- Joins a return spring to the rubber cup that it pushes, inside a brake cylinder, so that the two go in as one group and stay centred.
- Datum: the cup's flat floor.
- Cup: a central rubber stud 7.4 mm across and 1.7 mm high; the lip's root leaves a 10 mm circle free at the floor.
- Spring: 9.6 mm outside, 1 mm wire, closed end.
- Load: 15 N at rest to 34 N at full stroke. Fluid pressure acts on all sides.
- Works in DOT 4 brake fluid, −40 to 80 °C.
- 20,000 a year.

The load is only 34 N, so thin sheet is enough: 0.5 mm DC01 steel. At this number a progressive die pierces the hole, draws the collar and blanks the disc.

The disc is 9.8 mm across. That supports the whole 9.6 mm coil and still fits the 10 mm circle inside the cup's lip.

The hole is 7.2 mm, so the 7.4 mm rubber stud grips it. Round the hole stands a collar, 7.7 mm outside, against 7.6 mm inside the spring. This 0.1 mm of press holds the end coil. The space between stud and spring is narrow, so the collar's wall is drawn down to 0.25 mm. It rises 1.2 mm above the disc, just over one wire thickness, and ends level with the stud.

The model, in FreeCAD:

```python
"""Spring seat. A disc whose collar is pressed into the spring's end coil"""

import FreeCAD as App
import Part
from FreeCAD import Vector

SEAT_D, SEAT_T, SEAT_H, SEAT_HOLE = 9.8, 0.5, 1.2, 7.2  # its collar is 0.1 tight in the spring

hole, collar, rim = SEAT_HOLE / 2, (SEAT_HOLE + SEAT_T) / 2, SEAT_D / 2

result = (
    Part.makeCylinder(rim, SEAT_T)
    .fuse(Part.makeCylinder(collar, SEAT_H, Vector(0, 0, SEAT_T)))
    .cut(Part.makeCylinder(hole, SEAT_T + SEAT_H))
    .removeSplitter()
)
Part.show(result)
```
